Behind the clear bow dome of a model submarine, a 3 W ring lamp sits in a steel holder; design what keeps it there. From the holder's front face an external M54 × 1 thread runs back 5.5 mm. The lamp's rim, 50 mm across and 2.5 mm thick, rests on that face, and its light comes out within a 44 mm circle. Behind the rim the lamp's 46.6 mm body sits in the holder's 47 mm bore, which centres it. The dome's inside is a sphere of 48 mm radius centred 2.4 mm behind the face. Owners change the lamp by hand when the bow is open. Stray reflections spoil the camera's picture in the lamp's middle. Lamp or substitute weighs up to 0.1 kg, so a knock can pull with 5 N. Ten craft a year, one each.

A threaded ring clamps the lamp evenly and comes off without a tool. I turn it from black PVC, so it throws little light back at the camera and runs smoothly on the steel thread.

It is 58 mm across and 9 mm long, large enough for fingertips and well inside the dome. The M54 × 1 thread covers the rear 5 mm, five turns, plenty for 5 N. In front of it a 54.2 mm recess, 2.5 mm deep, makes room for the lamp's rim. It is wider than the holder's thread and so meets nothing there, and the lip pulls the rim flat on the steel, which carries the lamp's heat away.

The front lip is 1.5 mm thick with a 47 mm opening. It holds 1.5 mm of the rim all round and stays outside the 44 mm circle of light. The lip's inner edge is chamfered 0.5 mm, the outer front edge 1 mm.

The model, in build123d:

```python
"""Lamp ring. z = 0 is where the lamp's rim lies on the holder."""

from build123d import *

LEAD = 0.5  # chamfer on the lip's inner edge
LAMP_RIM = 2.5
LAMP_THREAD = 54
LAMP_RING_D, LAMP_RING_LENGTH, LAMP_RING_LIP, LAMP_APERTURE = 58, 9, 1.5, 47


def half(*corners):
    """Half section of a round piece through (diameter, z) corners; (d, z, c) is chamfered, (d, z, r, "R") rounded."""
    with BuildSketch(Plane.XZ) as section:
        with BuildLine():
            Polyline([(d / 2, z) for d, z, *_ in corners], close=True)
        make_face()
        for d, z, *edge in corners:
            if edge:
                (fillet if edge[1:] else chamfer)(section.vertices().sort_by_distance((d / 2, z, 0))[0], edge[0])
    return section.sketch


top = LAMP_RIM + LAMP_RING_LIP
with BuildPart() as ring:
    revolve(half((LAMP_THREAD, top - LAMP_RING_LENGTH), (LAMP_RING_D, top - LAMP_RING_LENGTH, 0.3), (LAMP_RING_D, top, 1), (LAMP_APERTURE, top, LEAD), (LAMP_APERTURE, LAMP_RIM),
                 (LAMP_THREAD + 0.2, LAMP_RIM), (LAMP_THREAD + 0.2, 0), (LAMP_THREAD, 0)), Axis.Z)

result = ring.part
```
